This is the upper body of a server that hangs in dielectric oil. Datum: x from the centre line, y upward as it hangs, z from the underside; points are x/y in mm.

- Runs from y -147, where a second tray joins, to 450; a cover lies flush at z 43.5.
- Lifting plates lie on its sides at x ±219, with M3 screws at y 423 (z 12.75 and 30.75) and at y 370, 310 and 250 (z 21.75). Load: 170 N a side along y.
- Circuit board, underside at z 4, M3 screws at -209/152, -99/147, -209/-54, 40/-47, 209/-54, 68/204, 136.5/233, 51/409, -84.5/414.
- Memory is pressed in with 100 N around -102/52.7 and 111.8/96.7, at ±50 and ±96 across, ±38 along.
- A supply slides along y on the floor; guide its side at x 134.
- A card frame stands at y 451.5 to 452.5, with feet 8 wide at x -189 and -109. Its lower slot blank, at y 450.7 to 451.5, reaches down to z 0.57 from x -197 to -90.
- The cover's hooks drop into both walls just above y -100, 60, 243 and 401, and slide 8 down.
- Card brackets are screwed down through the board, M3, at -96.5/182.5, -80/269, -80/305 and 35/249. Three more standoffs stay free, at -141/-67.5, -64.5/-67.5 and 55.5/-67.5.
- Plugs are pressed in too: bear the board at -173.5/-22, -102/-57, -22.5/-24, 40/-10, 120/-45, 173.5/-32, 208/20, 209/226, 165/215, 78/228, -50/206, 5/185, -5/302, 30/290, 32/372 and 28/413.
- A divider 1 thick stands beside the supply at x 139.2, with feet 8 wide in the floor at y 285, 345 and 435.
- Countersunk 3 mm rivets hold, on the floor, the seam strip (y -141.5, every 80 from x -200 to 200), the rear panel (-76.5/444, 20/444, 38/444), the supply cage (52/280, 52/335, 52/390) and the network cage (x -82.2 and 13.8, each at y 360 and 397); on both walls, the splices to the second tray (y -140, z 12.75 and 30.75); on the wall at x 219, a bracket (y -109 and -91, z 24).
- Two flush M3 screws hold the supply cage to the wall at x 219, at y 285 and 400, z 21.75.
- Cables are tied to the floor at -113.5/-76, 95.5/-78 and -126/147, beside the board.
- 2,000 a year.

The tray is a channel of 1.0 galvanised steel, 438 wide and 597 long, punched on a turret press and bent with 1 mm inside radii. Thin sheet is enough for the load along the wall: 170 N on the two upper screws is 85 N each, or 85 / (4.2 x 1) = 20 MPa in the wall. Clinch nuts give the wall its threads and sit inside, so the screws pull them against the sheet.

The board rests on clinched standoffs 4 long, which begin at the floor's underside. Between them, bosses 3 high are pressed up from the floor to the same level, so that the pressing force goes into the floor instead of bending the board. They cost no extra parts.

Three lanced tabs guide the supply, with faces at x 134.3 for 0.3 of play. At the upper end a lip runs on 13.5 past the walls, slotted for the card frame's feet. Rivet holes are countersunk from outside, so that nothing stands proud in the tank.

The part in FreeCAD (millimetres):

```python
"""Main tray."""

import FreeCAD as App
import Part
from FreeCAD import Vector

T = 1  # sheet, and its inside bend radius
M = T / 2  # to the sheet's middle
H = 43.5
REAR = 450
SEAM = -147
MAIN = 219  # half width
COVER_SLOTS = (401, 243, 60, -100)
RIVET_HOLE = 3.1
SINK = 4.5
STANDOFF = 4
CLINCH_HOLE = 4.2
PSU_W = 73.5
PSU_PLAY = 0.3
PSU_X = (60.5, 140)
DIVIDER_X = PSU_X[1] - PSU_PLAY - M
DIVIDER_FOOT = (435, 345, 285)
BOARD_Z = STANDOFF
BOARD_HOLES = [(-209, 152), (-99, 147), (-209, -54), (40, -47), (209, -54), (68, 204), (136.5, 233), (51, 409), (-84.5, 414)]
CPU_AT = [(-102, 58), (111.8, 102)]
DIMM_Y = -5.3
REST_AT = [(x + dx, y + DIMM_Y + dy) for x, y in CPU_AT for dx in (-96, -50, 50, 96) for dy in (-38, 38)] + [  # bosses in the floor bear the board where modules and plugs are pressed in
    (-173.5, -22), (-102, -57), (-22.5, -24), (40, -10), (120, -45), (173.5, -32), (208, 20), (209, 226), (165, 215), (78, 228), (-50, 206), (5, 185), (-5, 302), (30, 290), (32, 372), (28, 413)]
PANEL_Y = 436.5
OCP_X = -34.2
LEFT_BAY, MID_BAY = (-89, 451.5), (42.5, PANEL_Y)  # each bracket's web and slot face
FEET = {True: [(-7.5, -269), (9, -182.5), (9, -146.5)], False: [(-7.5, -187.5)]}

FLOOR_RIVETS = (
    [(x, SEAM + 5.5) for x in range(-200, 201, 80)]  # seam rear
    + [(x, 444) for x in (-76.5, 20, 38)]  # rear panel
    + [(52, y) for y in (280, 335, 390)]  # supply cage
    + [(OCP_X + x, y) for x in (-48, 48) for y in (360, 397)]  # network cage
)
WALL_BRACKET = [(y, 24) for y in (-109, -91)]
SPLICE_REAR = [(SEAM + 7, H / 2 + z) for z in (-9, 9)]
CAGE_SCREWS = [(y, H / 2) for y in (400, 285)]
EAR_HOLES, HANDLE_HOLES = [(-27, -9), (-27, 9)], [(y, 0) for y in (-80, -140, -200)]
WALL_NUTS = [(REAR + y, H / 2 + z) for y, z in EAR_HOLES + HANDLE_HOLES]
FOOT_AT = [(x + dx, y + dy) for twin, (x, y) in ((True, LEFT_BAY), (False, MID_BAY)) for dx, dy in FEET[twin]]
FLOOR_STANDOFFS = BOARD_HOLES + FOOT_AT + [(x, -67.5) for x in (-141, -64.5, 55.5)]
GUIDE_LANCE = (16, 3)
LANCE_X, LANCE_Y = PSU_X[0] + PSU_W + PSU_PLAY + M + GUIDE_LANCE[1] / 2, (418.5, 366.7, 315)
BRIDGE = (15, 7, 2)
REST = (4, BOARD_Z - T)
BRIDGES = [(-113.5, -76), (95.5, -78), (-126, 147)]


def trough(half, z, radius):
    box = Part.makeBox(2 * half, REAR - SEAM, H, Vector(-half, SEAM, z))
    bottom = [
        e for e in box.Edges
        if abs(e.tangentAt(e.FirstParameter).y) > 0.9 and e.CenterOfMass.z < z + M
    ]
    return box.makeFillet(radius, bottom)


def prism(points, along):
    return Part.Face(Part.makePolygon(points + points[:1])).extrude(along)


def countersink(at, into):
    hole = Part.makeCylinder(RIVET_HOLE / 2, 1.1 * T, at, into)
    return hole.fuse(Part.makeCone(SINK / 2, 0, SINK / 2, at, into))


# bent sheet: floor and two side walls
tray = trough(MAIN, 0, 2 * T).cut(trough(MAIN - T, T, T))

# lip under the twin slot frame
lip_x = 2 * T - MAIN
tray = tray.fuse(
    Part.makeBox(LEFT_BAY[0] + 9 - lip_x, LEFT_BAY[1] + 12 - REAR, T, Vector(lip_x, REAR, 0))
)

cuts = []
for y in COVER_SLOTS:
    outline = [(y + 6, H), (y, H), (y, H - 4), (y - 8, H - 4), (y - 8, H - 9), (y + 6, H - 9)]
    cuts.append(prism([Vector(-MAIN - T, a, b) for a, b in outline], Vector(2 * (MAIN + T), 0, 0)))

cuts += [Part.makeBox(1.2, 8.6, T, Vector(DIVIDER_X - 1.2 / 2, y - 8.6 / 2, 0)) for y in DIVIDER_FOOT]
# for that frame's tabs and the edge of its lower blank
cuts.append(Part.makeBox(110, 2.6, T, Vector(LEFT_BAY[0] - 110, LEFT_BAY[1] - 2.6 / 2, 0)))

# clinch holes in the floor, and through both walls
cuts += [Part.makeCylinder(CLINCH_HOLE / 2, T, Vector(x, y, 0)) for x, y in FLOOR_STANDOFFS]
cuts += [
    Part.makeCylinder(CLINCH_HOLE / 2, 2 * MAIN, Vector(-MAIN, y, z), Vector(1, 0, 0))
    for y, z in WALL_NUTS
]

# countersinks from below, from the right and from the left
cuts += [countersink(Vector(x, y, 0), Vector(0, 0, 1)) for x, y in FLOOR_RIVETS]
cuts += [
    countersink(Vector(MAIN, y, z), Vector(-1, 0, 0))
    for y, z in SPLICE_REAR + WALL_BRACKET + CAGE_SCREWS
]
cuts += [countersink(Vector(-MAIN, y, z), Vector(1, 0, 0)) for y, z in SPLICE_REAR]
tray = tray.cut(cuts)

# lances
w, l = GUIDE_LANCE
tray = tray.cut(
    [Part.makeBox(l, w, T, Vector(LANCE_X - l / 2, y - w / 2, 0)) for y in LANCE_Y]
).fuse(
    [Part.makeBox(T, w, l + M, Vector(LANCE_X - l / 2 - M, y - w / 2, 0)) for y in LANCE_Y]
)

# bridges, for cable ties
l, w, h = BRIDGE
outline = [(-l / 2, 0), (l / 2, 0), (l / 2 - h, h), (h - l / 2, h)]
arch = prism([Vector(-w / 2, y, z) for y, z in outline], Vector(w, 0, 0))
arches = [arch.translated(Vector(x, y, 0)) for x, y in BRIDGES]
tray = tray.fuse([a.translated(Vector(0, 0, T)) for a in arches]).cut(arches)

# dimples
d, h = REST
cones = [Part.makeCone(d / 2 + h, d / 2, h, Vector(x, y, 0)) for x, y in REST_AT]
tray = tray.fuse([c.translated(Vector(0, 0, T)) for c in cones]).cut(cones)

result = tray.removeSplitter()
Part.show(result)
```
